One terminal position of a surge protector's housing stays unused, and its screwdriver hole must be closed for good, flush with the front. The hole is 7 mm across, in a wall 1.8 mm thick, at the bottom of a recess 0.8 mm deep and 13 mm wide; the recess ends in a half circle around the hole's centre and runs 10.5 mm the other way to the housing's open edge. The housing is parted through the hole's middle and closes around the piece at assembly, with 4.9 mm free around the hole's centre behind the wall; the plastic must be V-0, and 100,000 a year are needed.

Since the housing closes around the hole, the blank needs no snap or glue. A flange behind the wall can hold it. I mould it in the V-0 polyamide used for electrical housings.

The front plate is 0.8 mm thick, so it lies flush, and 0.2 mm smaller than the recess all round. A 6.8 mm stem passes through the hole. Its neck is 2.0 mm long for the 1.8 mm wall, which leaves 0.2 mm of play. The flange is 8.6 mm across and laps the hole's edge by 0.8 mm, inside the free 4.9 mm radius.

A 5 mm bore from the back leaves a 0.9 mm stem wall and 1 mm behind the front face, so there is no thick lump to sink. The neck is an undercut between plate and flange, and two slides in the mould form it.

The part in CadQuery (millimetres):

```python
"""Blank. Fills the unused panel; the flange on its stem is shut in behind the front wall"""

import cadquery as cq

HEIGHT = 90
TOP = HEIGHT / 2
DRAFT = 0.5
PLAY = 0.2
SCREW_X = 34.5
ACCESS_D = 7
PANEL_W = 13
PANEL_DEEP = 0.8
FRONT_WALL = 2.6
STEM = FRONT_WALL - PANEL_DEEP + PLAY


def level(z):
    return cq.Workplane("XY", origin=(0, 0, z))


panel_r = PANEL_W / 2 - PLAY
panel_x = SCREW_X - TOP + PLAY

blank = (
    level(0)
    .moveTo(0, -panel_r)
    .threePointArc((panel_r, 0), (0, panel_r))
    .lineTo(panel_x, panel_r)
    .lineTo(panel_x, -panel_r)
    .close()
    .extrude(PANEL_DEEP)
)
stem = level(0).circle((ACCESS_D - PLAY) / 2).extrude(-STEM)
flange = level(-STEM).circle(ACCESS_D / 2 + 0.8).extrude(-1)
bore = level(-STEM - 1).circle(ACCESS_D / 2 - 1).extrude(STEM + 0.8, taper=DRAFT)

result = blank.union(stem).union(flange).cut(bore)
```
